Each of two small shafts in a robot's wrist runs in two bearings, with everything on it clamped endways by one screw. This part keeps the bearings' inner rings apart and carries the lip of an oil seal between them.

Measured from the rear face of the front bearing:
- The shaft is 15 mm in diameter.
- The next bearing's inner ring begins at 49 mm. About 0.5 mm of that is for shims, which set the gear's position.
- The seal, 20 × 28 × 4, lies from 2 to 6 mm.
- The housing's bore is 28 mm.

The screw clamps with up to 15 kN. The shaft turns at up to 550 rpm, with oil on one side of the seal and grease on the other. 2,000 a year are needed.

Of the 49 mm between the rings, 0.5 mm belongs to the shims, so the spacer is 48.5 mm long. The seal's bore sets the outside at 20 mm, and I keep that diameter over the full length: one plain cylinder, which can go on either way round.

The bore is 15.05 mm. It slides over the shaft but cannot sit far off centre, which would make the seal's lip run out.

After the 0.5 mm edge breaks, each end face has 81 mm² left. The 15 kN clamp gives 185 MPa there. C45 bar, turned and hardened, takes that and also resists wear under the lip. The outside is ground for the seal.

The model, in build123d:

```python
"""Bearing spacer."""

import math
from dataclasses import dataclass
from build123d import *

X, Y, Z = Vector(1, 0, 0), Vector(0, 1, 0), Vector(0, 0, 1)
LEAD_IN = 0.5
PITCH = {2.5: 0.45, 3: 0.5, 4: 0.7, 5: 0.8, 6: 1, 8: 1.25, 10: 1.5, 12: 1.75, 16: 2, 20: 2.5}
CLEAR = {2.5: 2.9, 3: 3.4, 4: 4.5, 5: 5.5, 6: 6.6, 8: 9, 10: 11, 12: 13.5, 16: 18.5, 20: 24}
COUNTERBORE = {3: 5.8, 4: 8, 5: 10, 6: 11, 8: 15, 10: 18, 12: 20}
DRILL_POINT = 140
CABLE_SLEEVE_D = 65


@dataclass(frozen=True)
class Teeth:
    module: float
    count: int
    shift: float
    start: float
    end: float
    backlash: float = 0.04  # comes off this gear's teeth; a mesh has that of both its gears

    @property
    def tip(self):
        return self.module * (self.count + 2 + 2 * self.shift)

    @property
    def root(self):
        return self.tip - 4.5 * self.module

    def centres(self, mate):
        return self.module * (self.count + mate.count) / 2


@dataclass(frozen=True)
class Round:
    """A turned piece along z from 0: steps of (diameter, z where it ends), outside and inside."""
    outside: tuple
    inside: tuple = ()
    teeth: Teeth = None
    slit: float = 0  # how deep its first end is slit, as a clamp hub
    screw: tuple = ()  # diameter and length of the two screws across the slit
    fillet: float = 0  # radius in which the neck before its teeth leaves the shoulder
    edge: float = LEAD_IN

    @property
    def long(self):
        return self.outside[-1][1]


SEALS = {"Axis 1": (CABLE_SLEEVE_D, 80, 8), "Axis 4": (90, 110, 10), "Axis 5": (35, 45, 4), "Axis 6": (32, 42, 7), "Drive tube": (55, 80, 8), "Drive rod": (15, 21, 3), "Side shaft": (20, 28, 4)}
SLIT_W = 1
PINION_SHAFT_D = 15
BEARING_SPACER, GEAR_SPACER = (Round(((SEALS["Side shaft"][0], long),), ((PINION_SHAFT_D + 0.05, long),)) for long in (48.5, 6))


def sin(degrees):
    return math.sin(math.radians(degrees))


def cos(degrees):
    return math.cos(math.radians(degrees))


def tan(degrees):
    return math.tan(math.radians(degrees))


def polar(r, degrees, centre=(0, 0)):
    return centre[0] + r * cos(degrees), centre[1] + r * sin(degrees)


def plane(at, out):
    return Plane(Vector(at), x_dir=Y if abs(out.X) > 0.5 else X, z_dir=out)


def facing(at, out, turn=0):
    return Location(plane(at, out)) * Rot(0, 0, turn)


def lift(axis, level, u, v):
    """The point u, v of a sketch square to the axis: y, z across "x"; x, z across "y"; x, y across "z"."""
    return Vector({"x": (level, u, v), "y": (u, level, v), "z": (u, v, level)}[axis])


def four(size, centre=(0, 0)):
    return [(centre[0] + i * size[0] / 2, centre[1] + j * size[1] / 2) for i, j in ((-1, -1), (1, -1), (1, 1), (-1, 1))]


def outline(corners, axis="z", level=0):
    """A face through corners (u, v) or (u, v, radius)."""
    points, bends = [lift(axis, level, *c[:2]) for c in corners], []
    for k, (p, corner) in enumerate(zip(points, corners)):
        r = corner[2] if len(corner) > 2 else 0
        back, on = (points[k - 1] - p).normalized(), (points[(k + 1) % len(points)] - p).normalized()
        half = back.get_angle(on) / 2
        bends.append([p + back * (r / tan(half)), p + (back + on).normalized() * (r / sin(half) - r), p + on * (r / tan(half))] if r else [p])
    edges = []
    for bend, following in zip(bends, bends[1:] + bends[:1]):
        edges += [Edge.make_three_point_arc(*bend)] if len(bend) > 1 else []
        edges.append(Edge.make_line(bend[-1], following[0]))
    return Face(Wire(edges))


def prism(corners, axis, start, end):
    return Solid.extrude(outline(corners, axis, start), lift(axis, end - start, 0, 0))


def spun(corners, at=(0, 0, 0), out=Z):
    """A half section of (radius, height, corner radius) turned about out."""
    return Solid.revolve(outline(corners, "y"), 360, Axis.Z).moved(facing(at, out))


@dataclass
class Holes:
    """Holes from spots on a face that looks toward out. kind: drill, flat, ream, tap (d and deep are the thread's) or sink (d at the face)."""
    spots: list
    out: Vector
    d: float
    deep: float
    kind: str = "drill"
    fine: float = 0
    point: float = DRILL_POINT

    @property
    def pitch(self):
        return self.fine or PITCH[self.d]

    @property
    def drilled(self):
        """Diameter and full depth of the drilled hole."""
        if self.kind == "tap":
            return round(self.d - self.pitch, 1), self.deep + 3 * self.pitch
        return (self.d - 0.2, self.deep + 1) if self.kind == "ream" else (self.d, self.deep)

    def solids(self):
        d, deep = self.drilled
        point = 0 if self.kind == "flat" else d / 2 / tan(self.point / 2)
        steps = [(self.d / 2, -self.deep), (d / 2, -self.deep)] if d < self.d else []
        half = [(0, -self.d / 2)] if self.kind == "sink" else [*steps, (d / 2, -deep), (0, -deep - point)]
        return [spun([(0, 0.5), (self.d / 2, 0.5), (self.d / 2, 0), *half], p, self.out) for p in self.spots]

    def places(self, above=0):
        """Where the screws of these holes stand."""
        return [facing(Vector(p) + self.out * above, self.out) for p in self.spots]


def take(*solids):
    add(list(solids), mode=Mode.SUBTRACT)


def machine(cuts):
    for cut in cuts.values():
        take(*cut.solids())


def stepped(steps, sign, edge, sharp=None):
    """The (radius, z) line of a row of steps, with a lead-in at each edge but those of the diameter `sharp`; sign is 1 outside and -1 inside."""
    line, start = [], 0
    for k, (d, end) in enumerate(steps):
        for z, way, other in ((start, 1, k - 1), (end, -1, k + 1)):
            stands = sign * (d - steps[other][0]) / 2 if 0 <= other < len(steps) else math.inf
            broken = d not in (0, sharp) and stands > 2 * edge and end - start > 2 * edge
            line += [(d / 2 - sign * edge, z), (d / 2, z + way * edge)][::way] if broken else [(d / 2, z)]
        start = end
    return line


def tooth_half_angle(t, r):
    """Half the angle that an involute tooth of 20 degrees takes up at radius r."""
    base = t.module * t.count / 2 * cos(20)
    lean = math.acos(min(1, base / r))
    return math.degrees((math.pi / 2 + 2 * t.shift * tan(20) - t.backlash / t.module) / t.count + tan(20) - math.radians(20) - math.tan(lean) + lean)


def toothed_rim(t):
    """The teeth on a thin rim; one tooth stands on +x."""
    radii = [t.root / 2 + (t.tip - t.root) * k / 12 for k in range(7)]
    flank = Edge.make_spline if t.count < 40 else lambda points: Edge.make_three_point_arc(*points[::3])
    flanks = []
    for k in range(t.count):
        for side in (-1, 1):
            flanks.append([Vector(*polar(r, 360 * k / t.count + side * tooth_half_angle(t, r)), t.start) for r in radii[::-side]])
    edges = [e for a, b in zip(flanks, flanks[1:] + flanks[:1]) for e in (flank(a), Edge.make_line(a[-1], b[0]))]
    return Solid.extrude(Face(Wire(edges), [Wire.make_circle(t.root / 2 - 2, Plane.XY.offset(t.start))]), Z * (t.end - t.start))


def keyway_top(key):
    return key.shaft / 2 + key.wide - key.sunk + 0.3


def hub_cuts(piece):
    """The two screws of a clamp hub pass the bore, one on each side."""
    (d, long), (_, start), (across, end) = piece.screw, *piece.outside[:2]
    seat = (long - SLIT_W) / 2

    def spots(x):
        return [(x, side * (piece.inside[0][0] / 2 + d), (start + end) / 2) for side in (-1, 1)]

    return {"counterbores": Holes(spots(across / 2), X, COUNTERBORE[d], across / 2 - seat, "flat"),
            "clamp screws": Holes(spots(seat), X, CLEAR[d], seat, "flat"),
            "clamp threads": Holes(spots(0), X, d, long - seat + 1.5 * PITCH[d], "tap")}


def point(place, *at):
    return list((place * Pos(*(at or (0, 0, 0)))).position)


piece = BEARING_SPACER
cuts = None
key = None

with BuildPart() as part:
    inner = stepped(piece.inside, -1, piece.edge) if piece.inside else [(0, 0), (0, piece.long)]
    outside = [(piece.teeth.root - 1.5 if piece.teeth and end == piece.teeth.end else d, end) for d, end in piece.outside]
    neck = [(d / 2, start) for (before, start), (d, end) in zip(outside, outside[1:]) if piece.fillet and end == piece.teeth.start]
    revolve(outline([(*p, piece.fillet * (p in neck)) for p in stepped(outside, 1, piece.edge)] + inner[::-1], "y"), Axis.Z)
    if key:
        take(prism(four((keyway_top(key), key.wide), (keyway_top(key) / 2, 0)), "z", 0, piece.long))
    if piece.slit:
        take(prism(four((SLIT_W, piece.outside[1][0] + 2)), "z", 0, piece.slit))
        machine(hub_cuts(piece))
    machine(cuts or {})
    if piece.teeth:
        add(toothed_rim(piece.teeth))

result = part.part
```
